The steel lid of a mains power module needs insulation from the live parts below it. Datum: module's front edge, centreline, underside; mm.
- The lid's flanges are 70.3 apart inside and end at z 29.5. Its underside is at z 37.8 over x -21.5 to 32, y 16 to 116, and 38.2 elsewhere. An earthing spring staked under it, over x -16 to 16, y 119 to 143, reaches down to z 37.8.
- Two windows, 7.2 × 15.4, at x -29.9, y 49.4 and 92.4, let fingers touch this piece.
- Live parts above z 30 lie between y 14 and 145 and reach z 37.0.
- The base's own insulation stands outside this piece, up to z 29. On the left behind y 116 it stops at z 8.5, beside a latch that reaches z 26.5. Overlap it where it stands to z 29.
- Hooks of the base pass the lid's left edge, as it drops in, at y 12.5–17.5, 65–70 and 139.5–144.5, measured on the closed lid. A screw collar stands 1 inward at left y 56, z 32.8.
- Other pieces lie inside the flanges before y 10 and behind y 147.5.
- 240 V, class V0. 100,000 a year.

Fingers can reach this film through the windows, so it is 0.4 mm thick, the least that IEC 62368-1 accepts for a single reinforced layer. Polycarbonate of class V0 is cut on a steel-rule die, folded hot into a channel and glued to the lid.

Its top lies against the lowest part of the lid, so its underside is at z 37.4. That leaves 0.4 mm above the tallest live parts, a tight fit that a thicker film would use up.

The flanges hang to z 27, 2 mm below the top of the base's insulation, so the two overlap all along the right side.

The left flange has four notches. Three pass the hooks as the lid drops and slides, and the one at y 53–59 clears the screw collar. The film runs from y 12 to 147, between the pieces at the lid's two ends.

The collar's notch is cut in the flange only, up to z 35.5. Cut on into the top, as the hooks' notches are, it would leave the film lapping the window at y 49.4 by only 0.35 mm over y 53–57.1, with no glue there, so a finger could press its edge down and open a way to the live parts. The fold above this notch has to pass the collar, which stands 1 mm inward, so the film goes up into the lid left edge first, tilted by about 10°.

The model, in CadQuery:

```python
"""Cover liner. A channel that is stuck to the lowest part of the lid and to both flanges, and closes the cover's windows."""

import cadquery as cq

W, L, H = 73.5, 185, 39  # CRPS
T, BEND_R = 0.8, 0.8
FLANGE_IN = W / 2 - 2 * T
HOOK_Y = (7.5, 60, 134.5)
HOOK_NOTCH = 10
EAR_L = 10
RECESS_DEPTH = 0.4
RIGHT_SCREW = (152, 20)
FLANGE_SCREW = (56, 32.8)
LID_LINER_T, LID_LINER_Z, LINER_END = 0.4, 27, RIGHT_SCREW[0] - 5  # thick enough to be touched; its flanges lap the base's liner

length = LINER_END - (EAR_L + 2)
height = H - T - RECESS_DEPTH - LID_LINER_Z
base = cq.Workplane("XY", origin=(0, EAR_L + 2, LID_LINER_Z))

inside = (
    base.box(2 * (FLANGE_IN - LID_LINER_T), length, height - LID_LINER_T, centered=(True, False, False))
    .edges("|Y and >Z")
    .fillet(BEND_R)
)
liner = (
    base.box(2 * FLANGE_IN, length, height, centered=(True, False, False))
    .edges("|Y and >Z")
    .fillet(BEND_R + LID_LINER_T)
    .cut(inside)
)

for y0, y1, top in (  # notches pass the hooks and a screw; the screw's stays below the fold, beside a window
    (0, HOOK_Y[0] + HOOK_NOTCH + 1, H),
    (FLANGE_SCREW[0] - 3, FLANGE_SCREW[0] + 3, FLANGE_SCREW[1] + 2.7),
    (HOOK_Y[1] + HOOK_NOTCH / 2 - 1, HOOK_Y[1] + HOOK_NOTCH + 1, H),
    (HOOK_Y[2] + HOOK_NOTCH / 2 - 1, L, H),
):
    notch = cq.Workplane("XY", origin=(-FLANGE_IN, y0, 0)).box(
        BEND_R + LID_LINER_T + 0.1, y1 - y0, top, centered=False
    )
    liner = liner.cut(notch)

result = liner
```
